Shuts a mower's control board into its box from below.
- Datum: z = 0 is the lower edge of the box wall, 1.5 thick; y runs rearward.
- Wall's middle line (half): (29.5, 17.5), (29.5, −9), (66, −9), (68, 70), with corner radii of 4, 5, 6 and 6; a U with two arms forward.
- A foam gasket, 4 wide and 3 thick, lies under that edge and must be squeezed to 2.
- Six bosses for ST2.9 in the ASA shell, at z = −1: (±46, −16.5), (±74.5, 22), (±75.5, 63).
- Board plugs reach z = −10.3 at (53.5, 58) and (−52, 42). A 4.5 mm lead leaves downward from the first. A sounder sits over (−13, 48.5).
- A stop yoke moves below the arms, x ±40, y 2 to 13, with its top there at z = −4.5 or lower while it is level. Its cap goes down 3.5 and can rock lengthwise. Between the arms, at (±19, 7.5), stand the yoke's two bosses and the shell's guides above them, up to 11 × 10; they meet at z = −2.7. The yoke's magnets work switches on the board through the tray.
- Room below: down to z = −32. Behind, two shell posts, 9 across, stand at (±62, 79).
- IPX5, breathing. 20,000 a year.

Plugs need depth at the back, and the yoke needs the space under the arms, so the tray has two levels. The main floor lies at −2, where it squeezes the gasket to 2 mm. At 1.5 thick its underside is at −3.5, and the level yoke passes 1 mm below it. A press on one end of the cap tips the yoke about its far boss. The cap lands 54 mm from that pivot and the yoke's tip lies 15.7 mm beyond it, so the tip rises 3.5 × 15.7 / 54 = 1.0 mm and just touches the tray. The stop still works: the pressed end's magnet has then gone down 3.5 × 59.3 / 54 = 3.8 mm, more than in a level press. The magnets act through plastic, which doesn't disturb them.

Behind the yoke a well, 126 × 46, goes down to −16.7 inside. That leaves over 6 mm under the plugs for their leads to turn. Its floor has a 14 mm hole for a grommet right under the outgoing lead, and a 9 mm one for a vent under the sounder.

Six ears bear on the shell's bosses, so the screws can't overpress the foam. A rim outside the gasket rises 1 mm past the wall's edge and keeps a jet off the foam. I mould it in ASA, like the shell it is screwed to, in a plain two-plate tool.

CAD program (CadQuery, mm):

```python
"""Panel tray. Shuts the panel board's box from below; its well has room for the plugs.
The lower edge of the box wall, z = 0 in the brief, is at z = 240.7 here; x and y are the same."""

import math
import cadquery as cq

SIDES = (1, -1)
DRAFT = 1.0  # of bosses, ribs and pockets
CLEAR_3 = 3.3
PANEL_BOX = [(29.5, 17.5, 4), (29.5, -9, 5), (66, -9, 6), (68, 70, 6)]
TRAY_Z, TRAY_T, TRAY_EAR, TRAY_FLOOR, TRAY_WELL = 238.7, 1.5, 239.7, 224, (126, 46, 6, 0, 44.5)
TRAY_SCREWS, TRAY_VENT, TRAY_GASKET = [(s * x, y) for s in SIDES for x, y in ((46, -16.5), (74.5, 22), (75.5, 63))], (-13, 48.5), (4, 3)  # the vent lies under the sounder
VENT_D = 9
BAY_HOLE = (45.8, -70.3, 14)
PANEL_PLUGS = {"link": ("Link", 53.5, 58), "rain": ("Sensor", -52, 42)}  # under the board


def tan(degrees):
    return math.tan(math.radians(degrees))


def outline(corners, grow=0.0, z=0.0):
    """The anticlockwise wire through corners (x, y, radius), moved outward by grow."""
    spots = [cq.Vector(x, y, z) for x, y, _ in corners]
    turns = []
    for k, p in enumerate(spots):
        a, b = (spots[k - 1] - p).normalized(), (spots[(k + 1) % len(spots)] - p).normalized()
        out_a, out_b = cq.Vector(-a.y, a.x, 0), cq.Vector(b.y, -b.x, 0)
        p = p + (out_a + out_b) * (grow / (1 + out_a.dot(out_b)))
        r = max(corners[k][2] + (grow if b.cross(a).z > 0 else -grow), 0.3)
        half = math.acos(max(-1, min(1, a.dot(b)))) / 2
        turns.append((p + a * (r / math.tan(half)), p + (a + b).normalized() * (r / math.sin(half) - r), p + b * (r / math.tan(half))))
    edges = []
    for here, there in zip(turns, turns[1:] + turns[:1]):
        edges += [cq.Edge.makeThreePointArc(*here), cq.Edge.makeLine(here[-1], there[0])]
    return cq.Wire.assembleEdges(edges)


def rect(length, width, r=0, x=0, y=0):
    return [(x + a * length / 2, y + b * width / 2, r) for a, b in ((1, -1), (1, 1), (-1, 1), (-1, -1))]


def both_sides(left):
    """The corners of a symmetric outline from those at +x, listed from -y to +y."""
    return [*left, *[(-c[0], *c[1:]) for c in reversed(left) if c[0]]]


def drafted(corners, z0, z1, grow=0.0, draft=DRAFT):
    """A prism that has its size at z0 and narrows toward z1."""
    wires = [outline(corners, grow, z0), outline(corners, grow - abs(z1 - z0) * tan(draft), z1)]
    return cq.Workplane(obj=cq.Solid.makeLoft(wires, True))


box, under, gasket = both_sides(PANEL_BOX), TRAY_Z - TRAY_T, TRAY_GASKET[0] / 2 + 0.2

ear = cq.Solid.makeCone(4.5 - (TRAY_EAR - under) * tan(DRAFT), 4.5, TRAY_EAR - under)
screws = cq.Workplane("XY", origin=(0, 0, under)).pushPoints(TRAY_SCREWS)

tray = (
    drafted(box, TRAY_EAR, under, gasket + TRAY_T)
    .union(drafted(box, TRAY_EAR, TRAY_Z + TRAY_GASKET[1], gasket + TRAY_T))
    .union(screws.eachpoint(lambda loc: ear.moved(loc), True))
    .cut(screws.circle(CLEAR_3 / 2).extrude(TRAY_EAR - under))
    .cut(drafted(box, TRAY_Z, TRAY_Z + TRAY_GASKET[1] + 1, gasket, -DRAFT))
    .union(drafted(rect(*TRAY_WELL), TRAY_Z, TRAY_FLOOR - TRAY_T, TRAY_T))
    .cut(drafted(rect(*TRAY_WELL), TRAY_Z + 0.1, TRAY_FLOOR))
)

# the hollow corners: round the well's floor, round the well under the tray, and round the gasket's seat
well_corners = cq.selectors.BoxSelector((-65, 19, TRAY_FLOOR - 0.1), (65, 70, under + 0.1), boundingbox=True)
seat = cq.selectors.BoxSelector((-90, -30, TRAY_Z - 0.1), (90, 90, TRAY_Z + 0.1), boundingbox=True)
well_mouth = cq.selectors.BoxSelector((-65, 19, TRAY_Z - 0.1), (65, 70, TRAY_Z + 0.1), boundingbox=True)
corners = tray.edges(well_corners).vals() + tray.edges(seat - well_mouth).vals()
tray = tray.newObject(corners).fillet(TRAY_T / 2)

for spot, d in ((PANEL_PLUGS["link"][1:], BAY_HOLE[2]), (TRAY_VENT, VENT_D)):
    tray = tray.cut(cq.Workplane("XY", origin=(*spot, TRAY_FLOOR - TRAY_T)).circle(d / 2).extrude(TRAY_T))

result = tray
```
